- Joins a drone's two front arm hinges across its plastic body, and carries the camera gimbal and nose electronics.
- Datum: centreline, y aft, z up from the body's deck. All positions in mm.
- Body screws, 2 mm: (±14, -93.2), (±19, -67.6). Battery connector below: (±7, -71). Nose cover: (±37.3, -119.5), (±27, -100.6).
- Hinge brackets below, M2.5: (±29, -86), (±29, -74). Each brings 1.56 N m of bending about the fore-and-aft axis.
- Gimbal: 22 mm motor on (0, -131), swaying 2.5 mm; behind it, to y -117, a 12 mm wide arm up to z -2; ahead of the motor, 11.7 to 13.7 mm from its axis, a 3 mm wide finger that stands up through the frame's height and turns up to 45° either way. It enters ready built from ahead, 3.5 mm higher. Four rubber balls with 4.5 mm necks for 2 mm sheet: (±16.2, -136.8), (±12.5, -115.5).
- Circuit board, underside z 6, M2: (±19.5, -106.5), (±19.5, -75.5).
- Two sensors, z 3.3, M2: (±28.5, -126.6), (±38.5, -126.6).
- Leads rise at y -79, x -11 to 11.
- 3,000 a year.

One part has to take bending from the hinges and hold a circuit board and two sensors at different heights. A flat plate would need loose spacers. At 3,000 a year a die-casting in A380 gives the posts and ribs for nothing, and only the screw holes are drilled and tapped afterwards.

The plate is 2 mm thick, which the rubber balls' necks ask for. Between the hinges it thickens to a 3.2 mm band. A window there lets the leads through and leaves about 17 mm of section beside a screw hole. With a cross rib 2.2 mm wide on the band, 1.56 N m gives about 75 MPa at the rib's top, under half of the alloy's yield.

The front is a fork, 26.6 mm wide, so the finished gimbal slides in. It opens into a 27 mm round hole, the motor plus 2.5 mm of sway all round. Behind that, a slot 14.4 mm wide lets the gimbal's arm through as it drops into place.

The gimbal's finger sets the fork's width: turned 45°, it reaches 13.7 × sin 45° + 1.5 × cos 45° = 10.75 mm from the centreline. A 23.4 mm fork would let the motor pass, but leave the finger 0.95 mm for 2.5 mm of sway, so it could strike the fork; 26.6 mm gives it the 2.5 mm. The fork ends at y -137 with 2.5 mm radii in the rear corners, which leaves 1.3 mm of metal beside the front balls' holes at the deck and, as the casting's draft widens both upward, 1.1 mm at the plate's top.

The model, in CadQuery:

```python
"""Inner frame. Heights are from the aircraft's own origin, so the body's deck is at z 71 here."""

import math
import cadquery as cq

CLEAR = 2.3
BOSS = 4.6
SIDES = (1, -1)
TOP_DECK_Z = 71
FRAME_SCREWS = [(s * x, y) for s in SIDES for x, y in ((14, -93.2), (19, -67.6))]
NOSE_Y = -140.5
NOSE_EYE_X = 33.5
NOSE_EYE_Z = 78.8
CHIN_SCREWS = [(s * x, y) for s in SIDES for x, y in ((37.3, -119.5), (27, -100.6))]
HINGE_Y = -80
TONGUE_SCREW_X = 29
TONGUE_SCREW_Y = 6
GIMBAL_Y = -131
SLIM_MOTOR_D = 22
YAW_LUG_R = 14
SWAY = 2.5  # room all round what hangs on the dampers
FORK_HALF = 13.3  # the gimbal's finger, turned 45 degrees, reaches 10.75 and sways
FORK_BACK_Y = -137  # further back the motor's round hole is wide enough, and the front dampers need the metal
YAW_ARM_HALF = 6
FRAME_T = 2
BAND_T = 3.2
BAND_Y = -96.5
DAMPER_NECK = 4.5
DAMPERS = [(s * x, y) for s in SIDES for x, y in ((16.2, -136.8), (12.5, -115.5))]
PLUG_SCREWS = [(s * 7, -71) for s in SIDES]
GIMBAL_BOARD_Z = 77
GIMBAL_SCREWS = [(s * 19.5, y) for s in SIDES for y in (-106.5, -75.5)]
RANGE_SIZE = (16, 9, 9)
RANGE_SCREW = (5, 11.5)
TONGUE_SCREWS = [(s * TONGUE_SCREW_X, HINGE_Y + t * TONGUE_SCREW_Y) for s in SIDES for t in SIDES]
MOTOR_WAY_D = SLIM_MOTOR_D + 2 * SWAY
FRAME_TOP_Z = TOP_DECK_Z + FRAME_T
BAND_Z = TOP_DECK_Z + BAND_T
RANGE_Z = NOSE_EYE_Z - RANGE_SIZE[2] / 2
RANGE_SCREWS = [(s * NOSE_EYE_X + t * RANGE_SCREW[0], NOSE_Y + 2.4 + RANGE_SCREW[1]) for s in SIDES for t in SIDES]


def slope(degrees):
    return math.tan(math.radians(degrees))


def outline(points, level, inset=0.0):
    """A closed wire through (u, v) or (u, v, corner radius), drawn in by inset."""
    flat = [cq.Vector(p[0], p[1], 0) for p in points]
    hand = math.copysign(1, sum(a.cross(b).z for a, b in zip(flat, flat[1:] + flat[:1])))
    lift = cq.Vector(0, 0, level)
    corners = []
    for k, p in enumerate(flat):
        a, b = (p - flat[k - 1]).normalized(), (flat[(k + 1) % len(flat)] - p).normalized()
        bend = math.atan2(a.cross(b).z, a.dot(b))
        left = cq.Vector(-a.y - b.y, a.x + b.x, 0).normalized()
        p = p + left * (hand * inset / math.cos(bend / 2)) + lift
        r = max(points[k][2] - inset * hand * math.copysign(1, bend), 0.2) if points[k][2] else 0
        run = r * math.tan(abs(bend) / 2)
        corners.append((p - a * run, p + left * math.copysign(r / math.cos(bend / 2) - r, bend), p + b * run))
    edges = []
    for here, following in zip(corners, corners[1:] + corners[:1]):
        if (here[0] - here[2]).Length > 1e-6:
            edges.append(cq.Edge.makeThreePointArc(*here))
        edges.append(cq.Edge.makeLine(here[2], following[0]))
    return cq.Wire.assembleEdges(edges)


def prism(points, start, end, draft, inset=0.0):
    """The outline at start, drawn out to end and narrowing by the draft."""
    last = outline(points, end, inset + abs(end - start) * slope(draft))
    return cq.Solid.makeLoft([outline(points, start, inset), last], True)


def rect(u0, u1, v0, v1, r=0):
    return [(u0, v0, r), (u1, v0, r), (u1, v1, r), (u0, v1, r)]


def both_sides(half):
    """An outline from its +x half."""
    return half + [(-p[0], *p[1:]) for p in reversed(half)]


def peg(u, v, d, start, end, draft):
    """A round post or hole, d across at start and narrowing by the draft toward end."""
    height = abs(end - start)
    return cq.Solid.makeCone(d / 2, d / 2 - height * slope(draft), height, cq.Vector(u, v, start), cq.Vector(0, 0, end - start))


FRAME_PLAN = both_sides([(8, -147.5, 6), (20.2, -139.5, 4), (23.5, -129.5, 2), (41.5, -129.5, 2.5), (40.3, -116.3, 3), (32.6, -104, 4), (32.6, -64.3, 2)])
FRAME_WINDOWS = [rect(-13, 13, -88.5, -76.5, 2), *(rect(s * 20, s * 31, -121, -111.5, 2) for s in SIDES)]
FRAME_FORK = [rect(-FORK_HALF, FORK_HALF, -155, FORK_BACK_Y, SWAY), rect(-YAW_ARM_HALF - 1.2, YAW_ARM_HALF + 1.2, GIMBAL_Y, GIMBAL_Y + YAW_LUG_R + SWAY, 1.5)]  # the finished gimbal slides in from the front
FRAME_RIBS = [rect(-31.5, 31.5, -91.1, -88.9), *(rect(s * 18.6, s * 20.4, -106, -76) for s in SIDES)]

# plate, screw bosses, thicker band and ribs
frame = cq.Workplane(obj=prism(FRAME_PLAN, TOP_DECK_Z, FRAME_TOP_Z, 2))
for x, y in GIMBAL_SCREWS:
    frame = frame.union(peg(x, y, BOSS, GIMBAL_BOARD_Z, FRAME_TOP_Z - 0.5, -2))
for x, y in RANGE_SCREWS:
    frame = frame.union(peg(x, y, BOSS, RANGE_Z, FRAME_TOP_Z - 0.5, -2))
half, back, _ = FRAME_PLAN[len(FRAME_PLAN) // 2 - 1]
frame = frame.union(prism(rect(-half, half, BAND_Y, back, 2), FRAME_TOP_Z - 0.5, BAND_Z, 2, inset=0.3))
for rib in FRAME_RIBS:
    frame = frame.union(prism(rib, FRAME_TOP_Z - 0.5, GIMBAL_BOARD_Z - 0.6, 3))

# windows, the gimbal's way in and the damper necks
for window in FRAME_WINDOWS:
    frame = frame.cut(prism(window, BAND_Z + 0.1, TOP_DECK_Z - 0.1, 3))
frame = frame.cut(peg(0, GIMBAL_Y, MOTOR_WAY_D, TOP_DECK_Z, FRAME_TOP_Z + 1, -3))
for slot in FRAME_FORK:
    frame = frame.cut(prism(slot, TOP_DECK_Z, FRAME_TOP_Z + 1, -3))
for x, y in DAMPERS:
    frame = frame.cut(peg(x, y, DAMPER_NECK, TOP_DECK_Z, FRAME_TOP_Z + 1, -3))

# clearance holes, tongue screws and M2 threads, all right through
for d, points in (
    (CLEAR, FRAME_SCREWS + CHIN_SCREWS + PLUG_SCREWS),
    (2.8, TONGUE_SCREWS),
    (2, RANGE_SCREWS + GIMBAL_SCREWS),
):
    drills = cq.Workplane("XY", origin=(0, 0, TOP_DECK_Z - 1)).pushPoints(points).circle(d / 2).extrude(10)
    frame = frame.cut(drills)

result = frame
```
